A desk lamp needs hidden ballast in its foot, 1,200 a year. Without it the lamp is about 1.2 kg, with a 0.32 kg head hanging 175 mm off centre; it must stand on a 6° slope and stay under 3 kg in all. Measured down from the inside crown of the thin cover above, the cover is flat over the middle 30 mm, then a cone from 44 mm diameter to 106 mm at 24.5 mm down, 124 mm across from 27 to 30.5 mm, and 138 mm from 34.5 mm. The underside, at 38.2 mm, takes a glued pad 132 mm across. An M8 rod comes down the centre and ends 30.7 mm below the crown. Its nut and washers, 10.4 mm high and 16 mm across, clamp cover and ballast against the column and must stay above the pad.

The room is small and the mass must sit low and wide, so this is grey iron, sand cast: about 210 cm³, or 1.5 kg, which keeps the lamp near 2.7 kg. The foot is the full 132 mm of the pad, since the edge it stands on sets when the lamp tips.

The sides step and slope inwards with the cover, about 1.5 mm clear at the closest, so a rough casting never touches it. The slopes also let the pattern draw, and the corners are filleted at 4 mm.

Two seats are machined. The top one is 28 mm across, inside the cover's flat. The nut's seat lies in a recess 24 mm wide and 21 mm deep, which leaves 17.2 mm of iron to clamp and keeps the rod's end 7.5 mm above the pad. The 9 mm hole clears the M8 thread.

The part in CadQuery (millimetres):

```python
"""Weight. z = 0 is the underside, on the pad, and z runs up; the cover's inside crown is at z = WEIGHT_H."""

import cadquery as cq

BASE_H = 41
SHELL_T = 0.8
FELT_D, FELT_T = 132, 2
WEIGHT_H = BASE_H - SHELL_T - FELT_T
WEIGHT = [(FELT_D / 2, 0), (65.5, 4), (58, 7.5), (49, 11), (18, 35), (14, WEIGHT_H)]  # rough cast, 1.5 clear of the shell
WEIGHT_HOLE, WEIGHT_FILLET = 9, 4
NUT_SEAT_D, NUT_SEAT_Z = 24, 21  # recess for the nut


def weight_casting():
    profile = (
        cq.Sketch()
        .polygon([(0, 0), *WEIGHT, (0, WEIGHT_H), (0, 0)])
        .vertices("not (<Y or >Y)")
        .fillet(WEIGHT_FILLET)
    )
    return cq.Workplane("XZ").placeSketch(profile).revolve(360, (0, 0, 0), (0, 1, 0))


weight = (
    weight_casting()
    .cut(cq.Workplane("XY").circle(NUT_SEAT_D / 2).extrude(NUT_SEAT_Z))
    .cut(cq.Workplane("XY").circle(WEIGHT_HOLE / 2).extrude(BASE_H))
)

result = weight
```
